Background: a drone's motor hangs under a plastic pod, and this piece joins the two. Datum: the rotor axis; 0° points outward along the arm.
- Motor below: 55 mm base, four M3 threads 5.5 mm deep on a 25 mm circle at 45°, 135°, 225° and 315°. It has three cooling openings at 20 mm radius, at 0°, 90° and 270°, and an 11 mm opening at its centre.
- Pod above: a flat shelf with a 56 mm bore and M3 inserts, 5.7 mm deep, on a 67 mm circle at 55°, 135°, 225° and 305°. The pod's mouth will be cut to fit this piece.
- Motor leads pass outside it at 180°.
- Room: 68 mm across, and 5 mm around each insert.
- Thrust 49 N upward, torque 1.13 N m.
- Cooling air must get through to the motor, which runs warm.
- 400 a year.

Thrust pushes the motor up, so I let the seat bear against the shelf from below: a 64 mm disc overlaps the edge of the 56 mm bore by 4 mm. The screws then hold little more than the drive's weight and its torque.

Four ears, 7 mm wide, reach the inserts. Because their angles are uneven, the seat goes in at one angle only. Between the ears at 135° and 225° the disc's edge leaves the leads free.

It is milled from 6061-T6, which keeps the screws tight beside a warm motor where plastic would creep, and is anodised. At 3 mm thickness, an M3 × 8 screw has 5 mm of thread in both the motor's base and the inserts, without bottoming.

There are four slots of 20 × 9 mm at 20 mm radius. Three of them let air down into the motor's own openings, and an 11 mm hole matches the one at its centre.

The part in CadQuery (millimetres):

```python
"""Motor seat. The motor bears on z = 0. Thrust presses the seat against the pod's shelf; the mouth centres it."""

import math
import cadquery as cq

CLEAR = {3: 3.4, 4: 4.5}  # clearance holes for M3 and M4
MOTOR_PCD = 25
AIR_R = 20
SEAT_D = 64
SEAT_T = 3
SEAT_RELIEF = 11
SEAT_WINDOW = (20, 9)
SEAT_PCD, SEAT_EAR, SEAT_BEARINGS = 67, 7, (55, 135, 225, 305)  # uneven, so that the seat goes in one way only
SEAT_HOLES = [
    (SEAT_PCD / 2 * math.cos(math.radians(bearing)), SEAT_PCD / 2 * math.sin(math.radians(bearing)))
    for bearing in SEAT_BEARINGS
]


def in_ear_corner(edge):
    """True for the upright edges where the ears meet the disc."""
    c = edge.Center()
    return abs(math.hypot(c.x, c.y) - SEAT_D / 2) < 0.01 and abs(c.y) > 1


# A disc with four ears
seat = (
    cq.Workplane("XY")
    .circle(SEAT_D / 2)
    .extrude(SEAT_T)
    .union(cq.Workplane("XY").pushPoints(SEAT_HOLES).circle(SEAT_EAR / 2).extrude(SEAT_T))
    .edges("|Z")
    .filter(in_ear_corner)
    .fillet(SEAT_EAR / 2)
)

seat = (
    seat.faces(">Z")
    .workplane(origin=(0, 0, 0))
    .hole(SEAT_RELIEF)
    .pushPoints(SEAT_HOLES)
    .hole(CLEAR[3])
    .polarArray(MOTOR_PCD / 2, 45, 360, 4)
    .hole(CLEAR[3])
    .polarArray(AIR_R, 0, 360, 4)  # cooling air
    .slot2D(*SEAT_WINDOW, angle=90)
    .cutThruAll()
)

result = seat
```
